Half of a hand-turned swivel: this half carries the arm and turns 180 degrees. Its datums are the axis and the face toward the fixed half, 8 mm away.

On that face it must centre a bearing race plate, 60 mm bore and 2 mm thick. A seal ring of 106 mm outside diameter rubs there too, and seals with a 92 × 2 mm O-ring against the face. A king pin with a 26 mm press seat goes through the centre. Two hardened bushes, 15 mm across and 12 mm long, sit 60 mm from the axis, opposite each other, for the lock. A 10 × 18 mm stop pin sits at radius 63 mm, 25 degrees from one bush (clockwise seen from the arm, in the half away from the dowel), and stands 7 mm out.

The arm's 8 mm flange bolts to the back with four M8 screws, ±30 mm along the line of the bushes and ±50 across it, plus a 6 mm dowel at 40 across. Tilting load is 765 N·m, in any direction. The swivel may be 150 mm wide. Hosed down; 60 yearly.

Everything here depends on a flat face square to a bore, so the disc is turned from a slice of stainless 304 bar, with bearing face, boss and bore cut in one chucking. The other holes are milled from the back.

It is 12 mm thick: the lock bushes sit in it over their full length, and M8 × 20 screws through the flange get 12 mm of thread. The diameter of 145 mm leaves 4.5 mm of rim outside the stop pin and fits the 150 mm limit.

A boss 59.8 mm across and 1.5 mm high centres the race plate without standing above its 2 mm. The threads and the stop pin lie outside the 106 mm seal ring. The dowel lies inside it, so its hole is blind from the back, 7.5 mm deep at most, and neither breaks the race seat nor opens a leak. The seats of the lock bushes reach 0.5 mm under the ring's edge, but stay 4.5 mm outside its O-ring.

The seats of the lock bushes, stop pin and dowel are reamed 0.03 mm under size for a press fit.

The model, in CadQuery:

```python
"""Turning disc. z = 0 is the middle of the 8 mm gap: the bearing face lies at z = 4, the back at z = 16."""

import math
import cadquery as cq

UNDER = 0.03  # the seat of a bought dowel or bush is reamed this much under size
LEAD = 0.5  # lead-in chamfer
M8 = 8
DISC_D, DISC_T, DISC_GAP = 145, 12, 8
ARM_BOLTS = (30, 50)
CLOCK_R = 40
DOWEL_D = 6
DOWEL_SEAT = 6.5
LOCK_R = 60
LOCK_BUSH_D = 15
NEEDLE_BORE = 60
BOSS_H = 1.5
KING_SEAT = 26
STOP_PIN_R = 63
STOP_PIN_AT = -25
STOP_PIN_D = 10
DISC_BACK = DISC_GAP / 2 + DISC_T
BOSS_FACE, SPIGOT_R = DISC_GAP / 2 - BOSS_H, NEEDLE_BORE / 2 - 0.1
ARM_HOLES = [(ARM_BOLTS[0] * i, ARM_BOLTS[1] * j) for i in (1, -1) for j in (1, -1)]
RUNNING_STOP = (STOP_PIN_R * math.cos(math.radians(STOP_PIN_AT)), STOP_PIN_R * math.sin(math.radians(STOP_PIN_AT)))
ARM_DOWEL = (0, CLOCK_R)


def dowel_hole(part, spot):
    """A blind reamed seat, drilled 1 deeper."""
    part = part.pushPoints([spot]).hole(DOWEL_D - UNDER, DOWEL_SEAT)
    return part.pushPoints([spot]).hole(DOWEL_D - 0.2, DOWEL_SEAT + 1)


def turning_disc_profile():
    r, bore, face = DISC_D / 2, KING_SEAT / 2, DISC_GAP / 2
    return [(bore + LEAD, BOSS_FACE), (SPIGOT_R - LEAD, BOSS_FACE), (SPIGOT_R, BOSS_FACE + LEAD), (SPIGOT_R, face), (r - LEAD, face), (r, face + LEAD),
            (r, DISC_BACK - LEAD), (r - LEAD, DISC_BACK), (bore + LEAD, DISC_BACK), (bore, DISC_BACK - LEAD), (bore, BOSS_FACE + LEAD)]


disc = (
    cq.Workplane("XZ")
    .polyline(turning_disc_profile())
    .close()
    .revolve(360, (0, 0, 0), (0, 1, 0))
    .copyWorkplane(cq.Workplane("XY", origin=(0, 0, DISC_BACK)))
    .pushPoints(ARM_HOLES)
    .hole(M8)
    .pushPoints([(LOCK_R, 0), (-LOCK_R, 0)])
    .hole(LOCK_BUSH_D - UNDER)
    .pushPoints([RUNNING_STOP])
    .hole(STOP_PIN_D - UNDER)
)
disc = dowel_hole(disc, ARM_DOWEL)

result = disc
```
